- Carries heat from the flat coolant tubes of a car radiator into the air.
- Fills the space between two tubes, or between an outer tube and a side plate: 8 mm between the flat faces, 16 mm deep along the air flow, 350 mm long between the headers.
- The tubes are bare 3003 aluminium with no filler metal on them. Their walls are 0.3 mm thick and flat over 14 mm of the depth.
- Coolant at 145 kPa on test tries to bulge those walls. This part has to hold them.
- Its share of the heat is about 450 W, with air arriving at 8 m/s.
- It meets road salt and coolant heat up to 120 °C.
- 66 in each radiator: 1,980,000 a year.

The part must do two jobs: offer surface to the air and keep the tube walls from bulging. Both want many thin walls, well joined to the tubes.

I use 0.1 mm foil of 3003 brazing sheet. The tubes bring no filler, so the foil's clad layer makes the joint. At almost two million a year it is folded continuously and cut off.

The foil forms square waves with 281 walls, 1.25 mm apart. Flat crests lie against the tubes and give the braze a good footing. A tube wall then spans 1.25 mm instead of 14, and each fin wall is pressed with only 0.145 x 1.25 / 0.1 = 1.8 MPa.

The walls give 281 x 8 x 16 x 2 = 72,000 mm² of surface. They have no louvres, which keeps the rolls simple but leaves the heat output to be proved by test.

The part in FreeCAD (millimetres):

```python
"""Fin."""

import FreeCAD as App
import Part
from FreeCAD import Vector

PITCH = 10
CORE_D = 16
TUBE_T = 2
FIN_H, FIN_PITCH, FIN_WALLS = PITCH - TUBE_T, 1.25, 281
FOIL = 0.1

# Square waves without louvres
def side(way):
    for i in range(FIN_WALLS):
        x = i * FIN_PITCH - way * (-1) ** i * FOIL / 2
        low, high = (FOIL, FIN_H) if way > 0 else (0, FIN_H - FOIL)
        ends = [(x, 0 if i == 0 else low), (x, high)][::(-1) ** i]
        yield from ends if i < FIN_WALLS - 1 else [ends[0], (x, FIN_H)]

points = [Vector(x, 0, z) for x, z in [*side(-1), *reversed([*side(1)])]]
outline = Part.makePolygon(points + points[:1])
fin = Part.Face(outline).extrude(Vector(0, CORE_D, 0))

result = fin
Part.show(result)
```
